Rear cover of a 60 mm square servo motor, opened to reach the encoder and its lead. Distances run rearward from the rim; height is from the shaft axis. In (x, y), x runs to the right as seen from the motor's shaft end, and y is the height.

- The plate in front has a ring, 52.5 mm outside, that enters 2 mm and must stop the cap there. A flat gasket surrounds it.
- M3 threads for the cap lie 4.6 mm in front of the rim, at (−16.8, 26.5) and every 90°.
- Other M3 heads, 5.5 mm across, stand at (16.8, 26.5) and every 90°, up to 2.4 mm behind the rim and outside the seal.
- Inside: a 38 mm board from 6.4 to 8 mm, its connector up to 12.3 mm, and wires looped 47 mm across at 10.7 mm.
- The lead leaves upward at 10.7 mm. Its seal is 10.6 × 19.6 mm on a flat seat 29.4 mm high, with a 6.5 mm collar and two M2 screws 13.6 mm apart.
- IP65; 20,000 a year.

A die-cast A380 cap gives the scalloped outline and hollow in one shot. Facing, a counterbore and drilling make the joint.

- The outline is 59.8 mm square, scalloped at R3.5 round the other M3 heads, so they stay outside the gasket and can be reached.
- A 52.6 mm counterbore, 2 mm deep, lands on the ring. This sets the squeeze of the gasket.
- The cap screws sit on shoulders 9.9 mm behind the rim. A 20 mm screw then keeps 20 − 9.9 − 4.6 = 5.5 mm in the thread, and its head stays below the cap's end.
- The cap is 16.4 mm deep with a 2 mm end wall, so the connector clears it by about 2 mm.
- The hollow is round at the top, which leaves over 5 mm of metal under the outlet screws. Their M2 threads are blind, so water cannot follow them in.

CAD program (CadQuery, mm):

```python
"""Encoder cap. Origin on the shaft axis, in the finished rim; Y is up, and rearward is -Z.
The Z_ constants are stations along the shaft, measured from the motor's front mounting face."""

from math import radians, tan
import cadquery as cq

FLUTE_WALL, FLUTE_R, LOBE_R = 20, 4.75, 1.5
SCREW_X, SCREW_Y = 16.8, 26.5  # frame screws stand in a pinwheel, cap screws in its mirror image
M3_CLEAR = 3.4
DRAFT = 1
CORE_DRAFT = 3
STOCK = 0.5
Z_CAP = -121.6
Z_END = -138
CAP_SEAT_D = 52.6
CAP_SEAT_DEPTH = 2
CAP_FRAME = 59.8
CAP_WALL = 2
SCALLOP_R = 3.5
Z_SHOULDER = -131.5
CAP_FLAT, CAP_FLAT_W, CAP_FLAT_R, Z_CAP_FLAT = 29.4, 21.6, 2.7, -125
Z_OUTLET = -132.3
OUTLET_SCREW_SPAN = 13.6
SIGNAL_CABLE = 6


def lean(height, angle=DRAFT):
    """How far a drafted wall leans over its height."""
    return abs(height) * tan(radians(angle))


def pinwheel(x, y):
    return [(x, y), (-y, x), (-x, -y), (y, -x)]


CAP_SCREWS = pinwheel(-SCREW_X, SCREW_Y)


def rounded_rect(width, height, r):
    return cq.Sketch().rect(width, height).vertices().fillet(r).reset()


def blind_hole(size, pitch, thread_l, drill_l):
    """A blind tapped hole that goes down from the origin along -Y."""
    core = (size - pitch) / 2
    return (
        cq.Workplane("XY")
        .polyline([(0, 0), (size / 2, 0), (size / 2, -thread_l), (core, -thread_l), (core, -drill_l), (0, -drill_l - core * tan(radians(20)))])
        .close()
        .revolve(360, (0, 0), (0, 1))
    )


def cap_section(lobes, grow=0):
    """The frame's outline, scalloped round the frame screws, and without its lobes round the cap screws too."""
    half, floor = CAP_FRAME / 2 + grow, SCREW_Y - SCALLOP_R + grow
    sketch = (
        cq.Sketch()
        .rect(2 * half, 2 * half)
        .push(pinwheel(FLUTE_WALL + grow + 10, FLUTE_WALL + grow + 10))
        .face(rounded_rect(20, 20, FLUTE_R - grow), mode="s")
    )
    for side in (1,) if lobes else (1, -1):
        sketch = sketch.push(pinwheel(side * (SCREW_X - SCALLOP_R + grow + 10), floor + 10)).face(
            rounded_rect(20, 20, SCALLOP_R - grow), mode="s"
        )

    def is_corner(v):
        near, far = sorted((abs(v.X), abs(v.Y)))
        return far > half - 0.1 or (abs(far - floor) < 0.01 and near > FLUTE_WALL - 1)

    return sketch.reset().clean().vertices().filter(is_corner).fillet(LOBE_R + grow).reset()


def cap_room():
    """The inside of the cap; its top wall stays thick for the outlet screws."""
    r, wide, far = CAP_SEAT_D / 2 - 1.1, 2 * (SCREW_X - SCALLOP_R - CAP_WALL), CAP_FRAME / 2 - CAP_WALL
    return (
        cq.Sketch()
        .circle(r)
        .face(rounded_rect(2 * far, wide, 2))
        .push([(0, -far / 2)])
        .face(rounded_rect(wide, far, 2))
        .reset()
        .clean()
        .vertices()
        .filter(lambda v: abs(v.Center().Length - r) < 0.01)
        .fillet(1.5)
        .reset()
    )


CAP_H, CAP_SHOULDER = Z_CAP - Z_END, Z_CAP - Z_SHOULDER
CAP_SEAT = [(CAP_SEAT_D / 2 + 0.3, 0), (CAP_SEAT_D / 2, -0.3), (CAP_SEAT_D / 2, -CAP_SEAT_DEPTH), (24.5, -CAP_SEAT_DEPTH)]
OUTLET_HOLES = [(side * OUTLET_SCREW_SPAN / 2, Z_OUTLET - Z_CAP) for side in (-1, 1)]
CAP_CABLE_HOLE, OUTLET_THREAD_L, OUTLET_DRILL_L = SIGNAL_CABLE + 0.5, 3.8, 4.5


def cap_hollow():
    return (
        cq.Workplane("XY", origin=(0, 0, STOCK))
        .placeSketch(cap_room())
        .extrude(CAP_WALL - CAP_H - STOCK, taper=CORE_DRAFT)
        .faces("<Z")
        .edges()
        .fillet(0.8)
    )


def cap_casting():
    """Origin on its rim."""
    front = (
        cq.Workplane("XY", origin=(0, 0, STOCK))
        .placeSketch(cap_section(lobes=True))
        .extrude(-CAP_SHOULDER - STOCK, taper=DRAFT)
    )
    rear = (
        cq.Workplane("XY", origin=(0, 0, -CAP_SHOULDER))
        .placeSketch(cap_section(lobes=False, grow=-lean(CAP_SHOULDER + STOCK)))
        .extrude(CAP_SHOULDER - CAP_H, taper=DRAFT)
        .faces("<Z")
        .edges()
        .chamfer(0.4)
    )
    return front.union(rear).cut(cap_hollow())


# Machine the rim, its seat and the screw holes
stock = cq.Workplane("XY").box(80, 80, 2 * STOCK, centered=(True, True, False))
seat = (
    cq.Workplane("XZ")
    .polyline([(0, 0), *CAP_SEAT, (0, -CAP_SEAT_DEPTH)])
    .close()
    .revolve(360, (0, 0), (0, 1))
)
screw_holes = cq.Workplane("XY").pushPoints(CAP_SCREWS).circle(M3_CLEAR / 2).extrude(-CAP_H)
cap = cap_casting().cut(stock).cut(seat).cut(screw_holes)

# Flat seat of the outlet, with its cable hole and two blind M2 threads
flat = (
    cq.Workplane("XZ", origin=(0, CAP_FLAT, Z_CAP_FLAT - Z_CAP - CAP_H))
    .rect(CAP_FLAT_W, 2 * CAP_H)
    .extrude(-2)
    .edges("|Y")
    .fillet(CAP_FLAT_R)
)
cable_hole = (
    cq.Workplane("XZ", origin=(0, CAP_FLAT, Z_OUTLET - Z_CAP))
    .circle(CAP_CABLE_HOLE / 2)
    .extrude(6.5)
)
cap = cap.cut(flat).cut(cable_hole)
for x, z in OUTLET_HOLES:
    cap = cap.cut(blind_hole(2, 0.4, OUTLET_THREAD_L, OUTLET_DRILL_L).translate((x, CAP_FLAT, z)))

result = cap
```
